This is the fixed part of a small ball-screw stage that moves a milling table 25 mm each way. Datum: on its underside, below the ball screw's axis and midway between the two end plates, x toward the motor. It stands on M5 threads at x ±31, y ±25 and 4 mm dowels at x 0, y ±25. The 8 mm screw's axis is 23 mm up; its nut block is 24 mm wide and the nut's flange 27 mm, above a 76 x 18 mm switch board whose lead leaves to the right. The table's underside is 35 mm up, on two crossed-roller guides 18 x 8 x 100 mm, centred at x -8, y ±36; one is preloaded sideways. A fixed read head sits over the right side from 32 mm up. Two M3 screws hold its bracket to that side, at x -30 and -18, 25 mm up, and an M4 screw holds a cable clip there, at x 40, 17 mm up. The motor's end plate meets x 50 with M4 screws and dowels at y ±19.5; the other plate, 10 mm thick, starts at x -50 and is screwed down with M4 at x -55, y ±32. In a jam the screw or the table pushes with 700 N, and five are needed a year.

Two guides must lie parallel and level over a screw, so I mill all their seats in one block of 6061-T6, 110 x 104 x 34.5 mm. The seats are 27 mm up, 8 mm under the table. A channel 30 mm wide leaves 3 mm beside the nut block, 1.5 mm beside the nut's flange and a 6 mm floor for the board.

The right guide bears on a fixed wall at y -45. The left wall stands 1.6 mm further out, and four M3 set screws through it push the left guide home. Between the fixed rails the seat is relieved by 0.5 mm, so that the moving rails don't rub.

The right wall is only 32 mm high, which makes room for the read head. At x -50 the block steps down to the floor, and the end plate stands on that step. Dowels at the motor end place the plate that takes the screw's 700 N. A 7 mm hole leads the board's cable out.

CAD program (FreeCAD, mm):

```python
"""Y body."""

import FreeCAD as App
import Part
from FreeCAD import Vector

PITCH = {2: 0.4, 3: 0.5, 4: 0.7, 5: 0.8, 6: 1, 10: 1.5}
CLEAR = {2: 2.4, 3: 3.4, 4: 4.5, 5: 5.5, 6: 6.6}
COUNTERBORE = {3: 6.2, 4: 7.6, 5: 9.5, 6: 11}
DOWEL_L = 12
DOWEL_SLIP = 4.02
CHANNEL_W, FLOOR, IDLE_T = 30, 6, 10


class Y:
    half, width, seat, gauge = 50, 104, 27, 36
    drive_screw, drive_pin, idle_screw = (19.5, 8), (19.5, 18), 32
    mount, mount_m, mount_grip = (31, 25), 5, 16
    side = -1


class VEE:  # crossed-roller guide, size 3; with that room the rollers pass the right rail's edge
    at, pair, gap = -8, 18, 0.7
    centre, relief = 4, 0.5
    pitch, holes, line = 25, 4, 5.5
    room = 1.6


Y_WALLS = (32, 34.5)


class NUT_BLOCK:
    x = (-15, 11)


class BOARD:  # limit board
    t, lift, plug, port = 1.6, 3, 21, 7


BOARD_SCREWS = [(-34, -6), (34, -6)]  # a key passes beside the ball screw, and the board slides out at the idle end
BOARD_X = sum(NUT_BLOCK.x) / 2
BOARD_LEAD = BOARD.lift + BOARD.t + 1.4
Y_HEAD = -24


class Y_BRACKET:
    screw, screw_z = 6, 25


SIDE_CLIP = (40, 17)
UP = Vector(0, 0, 1)
DOWN = Vector(0, 0, -1)
EAST = Vector(1, 0, 0)
NORTH = Vector(0, 1, 0)
SOUTH = Vector(0, -1, 0)


def corners(x, y):
    return [(i * x, j * y) for i in (-1, 1) for j in (-1, 1)]


def row(pitch, count):
    return [pitch * (k - (count - 1) / 2) for k in range(count)]


def level(points, z):
    return [(x, y, z) for x, y in points]


def slab(x, y, z):
    """A box; each size is a pair (from, to) or a width about zero."""
    spans = [sorted(s) if isinstance(s, tuple) else (-s / 2, s / 2) for s in (x, y, z)]
    return Part.makeBox(*(high - low for low, high in spans), Vector(*(low for low, _ in spans)))


def drill(part, way, points, d, depth, lead_in=0):
    """Holes into the face that looks along way."""
    for point in points:
        part = part.cut(Part.makeCylinder(d / 2, depth, Vector(*point), -way))
        if lead_in:
            part = part.cut(Part.makeCone(d / 2 + lead_in, d / 2, lead_in, Vector(*point), -way))
    return part


def tap(part, way, points, m, reach):
    """Blind threads for screws that enter by reach."""
    return drill(part, way, points, m, reach + 4 * PITCH[m])


def counterbore(part, way, points, m, thickness, grip):
    """Holes for socket screws, with grip of metal under the heads."""
    part = drill(part, way, points, CLEAR[m], thickness)
    return drill(part, way, points, COUNTERBORE[m], thickness - grip)


VEE_HOLES = [VEE.at + x for x in row(VEE.pitch, VEE.holes)]


def vee_screws():
    return [(x, side * (Y.gauge + VEE.line)) for side in (-1, 1) for x in VEE_HOLES]


def drive_screws(stage, x):
    return [(x, y, stage.drive_screw[1]) for y in row(2 * stage.drive_screw[0], 2)]


def drive_pins(stage, x):
    return [(x, y, stage.drive_pin[1]) for y in row(2 * stage.drive_pin[0], 2)]


def idle_screws(stage, x, z):
    return [(x, y, z) for y in row(2 * stage.idle_screw, 2)]


def lead_port(stage):
    return [(BOARD_X + stage.side * BOARD.plug, stage.side * stage.width / 2, FLOOR + BOARD_LEAD)]


def stage_body(stage, top, seat_w):
    """Guide seat, channel for the nut, step for the idle plate (the one away from the motor), and fixing holes."""
    length = (-stage.half - IDLE_T, stage.half)
    part = slab(length, stage.width, (0, top))
    part = part.cut(slab(length, seat_w, (stage.seat, top)))
    part = part.cut(slab(length, CHANNEL_W, (FLOOR, top)))
    part = part.cut(slab((length[0], -stage.half), stage.width, (FLOOR, top)))
    part = counterbore(part, UP, level(corners(*stage.mount), top), stage.mount_m, top, stage.mount_grip)
    part = drill(part, DOWN, [(0, y, 0) for y in row(2 * stage.mount[1], 2)], DOWEL_SLIP, DOWEL_L / 2 + 2)
    part = tap(part, EAST, drive_screws(stage, stage.half), 4, 7)
    part = drill(part, EAST, drive_pins(stage, stage.half), DOWEL_SLIP, DOWEL_L / 2 + 2, 0.3)
    part = drill(part, UP, idle_screws(stage, -stage.half - IDLE_T / 2, FLOOR), 4, FLOOR)
    # the limit board lies in the channel, and its lead leaves through the wall
    part = drill(part, UP, [(BOARD_X + x, stage.side * y, FLOOR) for x, y in BOARD_SCREWS], 2, FLOOR)
    return drill(part, Vector(0, stage.side, 0), lead_port(stage), BOARD.port, stage.width / 2)


seat_w = 2 * Y.gauge + VEE.pair
body = stage_body(Y, Y_WALLS[1], (-seat_w / 2, seat_w / 2 + VEE.room))  # the left rail has room to be preloaded
body = body.cut(slab(2 * Y.half, (-Y.width / 2, 0), Y_WALLS))
body = body.cut(slab(2 * Y.half, 2 * (Y.gauge + VEE.gap + VEE.relief), (Y.seat - VEE.relief, Y.seat)))  # clear of the table's rails and their wipers
body = tap(body, UP, level(vee_screws(), Y.seat), 3, 6)
body = drill(body, NORTH, [(x, Y.width / 2, Y.seat + VEE.centre) for x in VEE_HOLES], 3, (Y.width - seat_w) / 2)
body = tap(body, SOUTH, [(Y_HEAD + x, -Y.width / 2, Y_BRACKET.screw_z) for x in row(2 * Y_BRACKET.screw, 2)], 3, 5)
body = tap(body, SOUTH, [(SIDE_CLIP[0], -Y.width / 2, SIDE_CLIP[1])], 4, 8)

result = body.removeSplitter()
Part.show(result)
```
